On each side of a drone's camera, a plate ties a metal bow together and sets the camera's tilt, from level to at least 45 degrees up; 1,000 a year. With x rearward and y up, M3 screws hold it at (-79.5, 49), (-63.5, 2.5) and (-41.5, 28.5). A 19 mm camera turns on an M2 screw at (-77, 31.5), with a second 6.5 mm straight below it when level, and a 28 mm camera turns near (-69, 26.5), with its second screw 10.5 mm straight behind. A soft spacer also hangs from the plate by a tab 2.4 mm wide, 3.1 mm over its ribs, whose rounded ends are centred at (-87, 37.5) and (-80, 37.5).

Every hole and slot here lies in one plane, so the cheek is a flat piece, routed from 2 mm phenolic laminate. It has no handed features and fits either side.

Each camera gets a pivot and a curved slot about it. The small one has a 2.2 mm hole and a 2.6 mm slot over 55 degrees, the large one a short 2.4 mm slot and a 2.6 mm curved slot over 63 degrees. Tightening the second screw clamps the camera at its angle, so no other lock is needed. An M2 cap head is 3.8 mm across, so it bears on 0.6 mm of laminate a side of either curved slot. In a 3.4 mm slot it would bear on only 0.2 mm, where it would sink in and let the camera slip. The large camera's curved slot needs no such width, because the short slot at its pivot points roughly toward the second screw and takes up small differences in the screws' spacing.

The tab's slot is 2.8 mm wide: free around the 2.4 mm tab, tight on its 3.1 mm ribs.

The outline wraps the three M3 holes with radii of 4.2 to 5 mm and joins them by smooth arcs. A long window takes out laminate between the brow and the rear screw.

CAD program (build123d, mm):

```python
"""Cheek."""

from math import asin, atan2, cos, degrees, hypot, sin
from build123d import *

M3_CLEAR = 3.2
M2_CLEAR = 2.2
WINDOW_R = 1.2
PLATE_T = 2
BROW_HOLE, FOOT_HOLE, CROSS_HOLE = (-79.5, 49), (-63.5, 2.5), (-41.5, 28.5)
CHEEK_OUTLINE = [  # arcs as (centre x, centre y, radius), hollow ones negative
    (*BROW_HOLE, 5), (-87.5, 47.5, -2.5), (-84, 38, 7), (-56, 37, 32.5), (-71.5, 4.5, -3.3), (*FOOT_HOLE, 4.2),
    (-48.5, -0.5, -10), (-42, 24, 4.5), (*CROSS_HOLE, 4.2)]
CHEEK_WINDOW = [(x, y, WINDOW_R) for x, y in ((-72.5, 47), (-74.5, 42), (-52, 29), (-50, 34))]
TAB_SLOT, TAB_SLOT_W = ((-87, 37.5), (-80, 37.5)), 2.8
PIVOT, ARC_R, ARC_W, ARC_FROM, TILT = (-77, 31.5), 6.5, 2.6, 213, 55  # 19 mm camera
HD_PIVOT, HD_SLOT_L, HD_SLOT_ANGLE = (-69, 26.5), 1.5, -35  # 28 mm camera, with the soft spacers taken out
HD_SLOT_W, HD_ARC_R, HD_ARC_W, HD_ARC_FROM, HD_ARC = 2.4, 10.5, 2.6, 297, 63  # an M2 head bears on 0.6 a side of the curved slot


def rounded(corners):
    """A face through corners (x, y, radius)."""
    turn = sum(a[0] * b[1] - a[1] * b[0] for a, b in zip(corners, corners[1:] + corners[:1]))
    with BuildSketch(mode=Mode.PRIVATE) as face:
        Polygon(*[c[:2] for c in (corners if turn > 0 else corners[::-1])], align=None)
        for x, y, r in corners:
            if r:
                fillet(face.vertices().sort_by_distance((x, y, 0))[0], r)
    return face.sketch


def belted(arcs):
    """A face of arcs (centre x, centre y, radius) and their tangents, anticlockwise; hollow arcs are negative."""
    tangents = []
    for (xa, ya, ra), (xb, yb, rb) in zip(arcs, arcs[1:] + arcs[:1]):
        way = atan2(yb - ya, xb - xa) + asin((ra - rb) / hypot(xb - xa, yb - ya))
        tangents.append([Vector(x + r * sin(way), y - r * cos(way)) for x, y, r in ((xa, ya, ra), (xb, yb, rb))])
    with BuildSketch(mode=Mode.PRIVATE) as face:
        with BuildLine():
            for (start, end), (onward, _) in zip(tangents, tangents[1:] + tangents[:1]):
                Line(start, end)
                TangentArc(end, onward, tangent=end - start)
        make_face()
    return face.sketch


def arc_slot(centre, radius, start, span, width):
    with BuildSketch(mode=Mode.PRIVATE) as face:
        with BuildLine(mode=Mode.PRIVATE) as path:
            CenterArc(centre, radius, start, span)
        SlotArc(path.edge(), width)
    return face.sketch


def slot(ends, width):
    a, b = map(Vector, ends)
    return Pos((a + b) / 2) * SlotCenterToCenter((b - a).length, width, degrees(atan2(b.Y - a.Y, b.X - a.X)), mode=Mode.PRIVATE)


def drill(places, d):
    """Holes through the piece in hand."""
    with Locations(*places):
        Hole(d / 2)


with BuildPart() as cheek:
    with BuildSketch():
        add(belted(CHEEK_OUTLINE))
        add(rounded(CHEEK_WINDOW), mode=Mode.SUBTRACT)
        add(slot(TAB_SLOT, TAB_SLOT_W), mode=Mode.SUBTRACT)
        with Locations(HD_PIVOT):
            SlotCenterToCenter(HD_SLOT_L, HD_SLOT_W, HD_SLOT_ANGLE, mode=Mode.SUBTRACT)
        add(arc_slot(PIVOT, ARC_R, ARC_FROM, TILT, ARC_W), mode=Mode.SUBTRACT)
        add(arc_slot(HD_PIVOT, HD_ARC_R, HD_ARC_FROM, HD_ARC, HD_ARC_W), mode=Mode.SUBTRACT)
    extrude(amount=PLATE_T)
    drill([BROW_HOLE, FOOT_HOLE, CROSS_HOLE], M3_CLEAR)
    drill([PIVOT], M2_CLEAR)

result = cheek.part
```
